A spinning satellite's equipment platform is lowered onto a centre tube and bolted there. Its eight M5 bolts pass through 5.5 mm holes, so they don't centre it. This part does.

Datum: the tube's axis and its top face, on which the platform's underside rests.

- Tube: aluminium flange, 184 mm across and 10 mm thick below the datum, with a 0.5 mm chamfer on its top edge.
- Platform: flat aluminium skin, 0.91 mm thick, over honeycomb. No screw may pull on the skin alone.
- Room: the bases of the batteries, bolted up against the platform's underside, begin at radius 98; cable holes in the platform begin at radius 103.
- The platform must sit within 0.1 mm of the axis, and go on by hand from above.
- The bolts carry the launch loads; this part only guides.
- It stays in place in vacuum.
- Quantity: two a year.

The bolt holes alone would let the platform wander 0.25 mm, and the brief allows 0.1. A ring that drops over the tube's flange is the simplest cure, since that flange is already turned true.

I turn it from thick 6061-T6 tube, which expands with the aluminium flange and so keeps its fit when hot or cold. The bore is 184.1 mm: 0.05 mm of play all round, inside the limit and still free to assemble by hand.

The ring is 4 mm high, so it grips well below the flange's 0.5 mm chamfer yet stays within the flange's 10 mm. A 0.6 mm lead-in at the lower mouth finds the edge as the platform comes down.

The outside is 194 mm, radius 97, 1 mm clear of the batteries' bases at 98 and 6 mm clear of the cable holes at 103. The flat upper face, about 5 mm wide, is bonded to the skin, so no screw loads the sheet. Nothing on that flat skin centres the ring, and the play already takes 0.05 of the 0.1 mm: a jig must hold the ring within the other 0.05 mm of the platform's axis until the adhesive has set.

CAD program (CadQuery, mm):

```python
"""Platform pilot. z = 0 is its lower face, 4 mm below the datum; its upper face, at z = 4, lies against the platform."""

import cadquery as cq

TUBE_FLANGE_R = 92
DECK_PILOT = (5, 4)

PILOT_BORE_R = TUBE_FLANGE_R + 0.05
PILOT_PROFILE = [
    (PILOT_BORE_R + 0.6, 0),
    (TUBE_FLANGE_R + DECK_PILOT[0], 0),
    (TUBE_FLANGE_R + DECK_PILOT[0], DECK_PILOT[1]),
    (PILOT_BORE_R, DECK_PILOT[1]),
    (PILOT_BORE_R, 0.6),
]

result = cq.Workplane("XZ").polyline(PILOT_PROFILE).close().revolve(360, (0, 0), (0, 1))
```
